- Function: keeps a small travelling nut from being pushed sideways off its screw's line. There is one at each end of the nut.
- Datum: the end face of the nut's stub, with a 1.6 mm hole 1.8 mm deep in its middle.
- Beyond that face a hardened steel or aluminium cheek begins after 0.07 to 0.17 mm. In the tightest place a wall stands 0.95 mm out.
- The cheek's slot is 2.10 mm wide. Its ends are full rounds of 1.05 mm radius. At the ends of travel it runs on at least 2.17 mm past the hole's axis, rounding included.
- Side load: 95 N on each pin moving, up to 130 N held still. Sliding at up to 14 mm/s, greased.
- Slots and holes scatter by some hundredths of a millimetre, and the nut must never bind.
- 8,000 a year.

A headed shape and 8,000 pieces a year point to cold heading from wire. Phosphor bronze slides well on the steel cheeks; its wear on the aluminium ones is to be tested.

The head starts as a 2.9 mm disc, 0.9 mm thick, which stays inside the 0.95 mm of room. It is trimmed to two flats, because flats spread the load where a round pin would touch along a line. They are 2.1 mm long and engage about 0.7 mm of the cheek: 95 / (2.1 × 0.7) = 65 MPa moving, and about 90 MPa held.

Trimming alone is too coarse for a slot fit, so the flats are ground to 2.02 mm, each within 0.01 mm of its place from the shank. That leaves 0.08 mm of play for the scatter of slots and holes, but only in the slot's straight part.

At the tightest end of travel the slot begins to round 2.17 − 1.05 = 1.12 mm past the hole's axis. The flats end 1.04 mm from the axis, so they keep all their play. A 3.4 mm disc would bring the moving pressure down to 50 MPa, but its flats would reach 1.37 mm. At their corners the slot is only 2 × √(1.05² − 0.25²) = 2.04 mm wide, which would leave 0.02 mm of play, and the nut could bind.

The shank is ground to 1.57 mm, 1.7 mm long, which leaves a thin gap for adhesive in the 1.6 mm hole. A bonded pin doesn't swell the stub as a pressed one would.

CAD program (CadQuery, mm):

```python
"""Guide pin. Its shank is bonded in a stub of the nut, which so keeps its size. The ground flats of its head slide in the cheek's slot, and take only the nut's side load."""

import cadquery as cq

SLOT_W = 2.1
EASY = 0.03  # play of the bonded shank in its hole, on the diameter
GUIDE_SEAT = 1.6
GUIDE_SHANK = 1.7
GUIDE_HEAD = 2.9  # keeps the flats in the slot's straight part at the ends of travel
GUIDE_T = 0.9
GUIDE_PLAY = 0.08
GUIDE_FLATS = SLOT_W - GUIDE_PLAY

r = (GUIDE_SEAT - EASY) / 2
shank = cq.Workplane("XY").circle(r).extrude(-GUIDE_SHANK).faces("<Z").chamfer(0.2)
pin = (
    cq.Workplane("XY")
    .circle(GUIDE_HEAD / 2)
    .extrude(GUIDE_T)
    .intersect(cq.Workplane("XY").box(2 * GUIDE_HEAD, GUIDE_FLATS, 10))
    .union(shank)
)

result = pin
```
